Under an orchard robot's spray tank, hoses and cables need a guard against stumps, which may push up with 14 kN, a quarter of the machine's weight. Measured rearward from the first crossmember's centre, three crossmembers 120 mm wide lie at 0, 685 and 1,040 mm, and the guard hangs from their undersides. It fits between a bulkhead at -165 mm and a pump deck at 1,400 mm, and between side rails whose inner faces are 325 mm from the centreline. The rails reach 15 mm below the crossmembers and should touch the ground first.

A tank sump, 110 mm to each side of the centreline and from 1,130 to 1,260 mm, comes 5 mm below the crossmembers. Its outlet and drain leave rearward. Fifty are needed a year.

The guard has 15 mm of height and must stay above the rails' undersides. A flat 10 mm plate leaves 5 mm. It is laser-cut from S355 and welded to the three crossmembers, so it needs no folds or bolts.

The longest free span is 565 mm. Two of the four 60 mm holes lie in it and leave 480 mm of width. With fixed ends, 14 kN gives 14,000 × 565 / 8 = 0.99 kN m, or 124 MPa if the whole width shares the load.

The plate is 600 mm wide and 1,525 mm long. A notch 280 mm wide clears the sump by 30 mm at each side and 15 mm in front. It runs out through the rear edge to leave the outlet and drain free.

That leaves two tongues, 160 mm wide and about 280 mm long. Alone, each would yield at about 3.4 kN on its tip, a quarter of the 14 kN that a stump can bring.

So each tongue has an S355 bar on top, 25 mm thick, 50 mm high and 184 mm long, flush with the rear edge and welded to the tongue and the side rail. A gap of 1 mm at the rail, which the weld fills, lets the guard in from below. With 14 kN on its free end, the bar carries 14,000 × 185 = 2.59 kN m, or 249 MPa. With 14 kN midway between crossmember and bar, the tongue carries 14,000 × 255 × 3 / 16 = 0.67 kN m, or 251 MPa if its whole width shares the load. S355 yields at 345 MPa or more in these thicknesses, so both hold. The crossmembers are 60 mm high and the hoses run over them, so the bars stay clear of the hoses.

CAD program (CadQuery, mm):

```python
"""Skid plate. X = 0 is the centreline. Y runs rearward, with the first crossmember's centre at 1000. Z runs up, with the crossmembers' undersides at 355."""

import cadquery as cq

SIDES = -1, 1
RAIL_OUT = 325
RAIL_T = 25
RAIL_IN = RAIL_OUT - RAIL_T
KEEL_Z = 340
PLATE_T = 10
BULKHEAD_Y = 815
CROSS_H = 60
DECK_Y = (2400, 2950)
WAY_X = 200
CROSS_TOP = KEEL_Z + 15 + CROSS_H
SUMP_HALF = 110
SUMP_Y = (2130, 2260)
BAR_T, BAR_H, BAR_GAP = 25, 50, 1  # the gap at the side rail is filled by the weld


def block(xs, ys, zs):
    """A box between limits."""
    (x0, x1), (y0, y1), (z0, z1) = sorted(xs), sorted(ys), sorted(zs)
    return cq.Workplane("XY", origin=(x0, y0, z0)).box(x1 - x0, y1 - y0, z1 - z0, centered=False)


plate = (
    block((-RAIL_IN, RAIL_IN), (BULKHEAD_Y + 40, DECK_Y[0] - 20), (CROSS_TOP - CROSS_H - PLATE_T, CROSS_TOP - CROSS_H))
    .edges("|Z")
    .fillet(20)
)
holes = (
    cq.Workplane("XY", origin=(0, 0, KEEL_Z))
    .pushPoints([(side * WAY_X, y) for side in SIDES for y in (1340, 1950)])
    .circle(60 / 2)
    .extrude(2 * PLATE_T)
)
notch = (
    block((-SUMP_HALF - 30, SUMP_HALF + 30), (SUMP_Y[0] - 15, DECK_Y[1]), (KEEL_Z, CROSS_TOP))
    .edges("|Z")
    .fillet(20)
)
result = plate.cut(holes).cut(notch)

for side in SIDES:  # bars that tie the tongues to the side rails
    result = result.union(
        block(
            (side * (SUMP_HALF + 30), side * (RAIL_OUT - BAR_GAP)),
            (DECK_Y[0] - 20 - BAR_T, DECK_Y[0] - 20),
            (CROSS_TOP - CROSS_H, CROSS_TOP - CROSS_H + BAR_H),
        )
    )
```
